The rear skirt of a cleaning robot is pulled off backward by hand, many times, to reach the parts behind it. Four of these hold it up under the base plate. Seen from the plate's underside, the skirt's plastic ledge begins 8 mm below and is 3 mm thick; it slides in with open slots 10.2 mm wide, and springy fingers in the ledge snap behind two of the four. The plate offers one M4 thread for each. They carry the skirt's weight and the pull of a hand, in splash water and cleaning agents. With four to a machine, that makes 10,000 a year.

A grooved button is enough: the ledge slides into the groove and hangs on the collar below it. I turn it from 16 mm acetal rod, which slides dry on painted plastic, does not rust and needs no finish.

The groove is 10 mm in diameter, 0.2 less than the slot. It runs from 7.7 to 11 mm below the plate, so the 3 mm ledge has 0.3 mm of play in height and does not jam when it goes in slightly tilted. The collar below is 2 mm thick and stands 3 mm proud of the neck all round. A 4.2 mm bore takes an M4 screw through the full 13 mm length, so the screw clamps the stud straight to the plate. Both ends have 0.5 mm chamfers.

The part in CadQuery (millimetres):

```python
"""Skirt stud, drawn upside down: z = 0 is the end against the plate's underside, and z runs down from the plate."""

import cadquery as cq

WALL = 3
LEDGE_Z = 110
PLATE_Z = 118
SKIRT_STUD_D = 16
SKIRT_STUD_NECK = 10
SKIRT_STUD_L = 13

SKIRT_GROOVE = (PLATE_Z - LEDGE_Z - 0.3, PLATE_Z - LEDGE_Z + WALL)

z0, z1 = SKIRT_GROOVE
groove = (
    cq.Workplane("XY")
    .workplane(offset=z0)
    .circle(SKIRT_STUD_D)
    .circle(SKIRT_STUD_NECK / 2)
    .extrude(z1 - z0)
)
stud = (
    cq.Workplane("XY")
    .circle(SKIRT_STUD_D / 2)
    .extrude(SKIRT_STUD_L)
    .faces("<Z or >Z")
    .edges()
    .chamfer(0.5)
    .cut(groove)
    .faces(">Z")
    .workplane(origin=(0, 0, SKIRT_STUD_L))
    .hole(4.2)
)

result = stud
```
